A magnet rotor has to stop at exactly two angles, 188° apart. The arm to be designed turns with the rotor and meets a fixed pin at each end.

- Rotor end: Ø9.6 with three flats, two of them 8 apart and the third 4 from the axis; corners rounded to 1.6 radius; 3 long. The arm has to point away from the third flat.
- Pins: 3 mm diameter, centres 11 from the axis, 281.3° apart measured round the side that the arm sweeps.
- Chamber round the arm: 26 mm diameter, 5 high. The rotor end starts 0.9 above its floor.
- Torque against either pin: up to 1.6 Nm.
- The arm may not shift on the rotor, since the stops are also the angle reference.
- Strong magnets lie just below, and their field must not pull on it.
- 200 a year.

The pins set the width. Of the 281.3° between them 188° is travel, which leaves 46.7° on each side of the arm. At 11 mm radius that is an offset of 8 mm; less the pin's 1.5 mm radius, half the arm is 6.5 mm, so it is 13 mm wide.

It reaches to 12 mm radius, 1 mm inside the chamber wall, and is 3 mm thick like its seat, with 0.9 mm free below and 1.1 mm above. Contact lies 7.55 mm from the axis, so 1.6 Nm gives 212 N on the flank.

The flats carry that torque. The seat is only 0.04 mm larger than the rotor end, and retaining compound fills the rest. Beside the flats 2.5 mm of metal remains. A laser edge is too rough for such a fit, so the blank is cut with a round hole and the seat is milled. The material is 304, which the magnets hardly attract.

CAD program (CadQuery, mm):

```python
"""Stop arm."""

import math

import cadquery as cq

ARM_W, ARM_R, ARM_T = 13, 12, 3
ARM_SEAT_D, ARM_SEAT_AF, ARM_SEAT_R, ARM_BOND = 9.6, 8, 1.6, 0.04


def arm_seat(play=0):
    """Three flats and a round side at -y, so the stop arm goes on one way only."""
    flats = (
        cq.Workplane("XY")
        .center(0, (ARM_SEAT_AF + play) / 2 - ARM_W / 2)
        .rect(ARM_SEAT_AF + play, ARM_W)
        .extrude(ARM_T)
    )
    return (
        cq.Workplane("XY")
        .circle((ARM_SEAT_D + play) / 2)
        .extrude(ARM_T)
        .intersect(flats)
        .edges("|Z")
        .fillet(ARM_SEAT_R + play / 2)
    )


side_y = -math.sqrt(ARM_R**2 - (ARM_W / 2) ** 2)

arm = (
    cq.Workplane("XY")
    .moveTo(-ARM_W / 2, 0)
    .threePointArc((0, ARM_W / 2), (ARM_W / 2, 0))
    .lineTo(ARM_W / 2, side_y)
    .threePointArc((0, -ARM_R), (-ARM_W / 2, side_y))
    .close()
    .extrude(ARM_T)
    .cut(arm_seat(ARM_BOND))
)

result = arm
```
